This part holds the steering bearing of a three-wheeled field machine in its frame.

Datum: the vertical steering axis.
- Frame: two side tubes with inner faces 150 mm to the left and right, and two cross tubes with inner faces 75 mm ahead and behind. All are 50 mm square steel.
- Bearing housing, from below: a locating rim of 79.9 mm diameter, 6 mm high, and six M8 × 20 screws on a 106 mm circle through a 12 mm flange. The first screw lies straight to the side.
- Angle sensor bracket, on top: two M6 screws 105 mm to the left, 15 mm ahead of and behind the axis.
- Worst load: the front wheel is blocked at full thrust, 2,400 N at 527 mm below the part, so 1,265 N m.
- Mud and rain. Sixty a year.

The opening in the frame is 300 × 150 mm, and I close it with a flat plate welded on all four sides. The blocked wheel tips the housing fore and aft, so the front and rear edges carry 1,265 / 0.15 = 8.4 kN each. The screws nearest to these edges lie 53 × sin 60° = 46 mm ahead of and behind the axis, which leaves 29 mm to the edge. If half the width works, the stress is 8,400 × 29 / (150 × 8² / 6) = 152 MPa in 8 mm of S355. At 6 mm it would be 271.

The same 8 mm gives the M8 screws a full diameter of thread, all that their length can use past the flange.

The outline and the 80.3 mm hole for the rim are laser-cut. The six M8 and two M6 threads are drilled and tapped in a jig after welding, as the seams would pull them out of place.

The part in CadQuery (millimetres):

```python
"""Head plate."""

import cadquery as cq

PLATE = 8
BEAM = 50
PILOT_D = 80
HOUSING_PCD = 106
HOUSING_SCREWS = 6
TRUSS_Y = 135
RAIL_X = 175
BAY = RAIL_X - BEAM / 2
CROSS_Y = (TRUSS_Y, 1045, 1300, 1500)  # the last two frame the steering head's plate
BRACKET_SCREWS = [(-105, -15), (-105, 15)]

result = (
    cq.Workplane("XY")
    .box(2 * BAY, CROSS_Y[3] - CROSS_Y[2] - BEAM, PLATE)
    .edges("|Z")
    .fillet(2)
    .faces(">Z")
    .workplane(origin=(0, 0, 0))
    .hole(PILOT_D + 0.3)
    .polarArray(HOUSING_PCD / 2, 0, 360, HOUSING_SCREWS)
    .hole(8)
    .pushPoints(BRACKET_SCREWS)
    .hole(6)
)
```
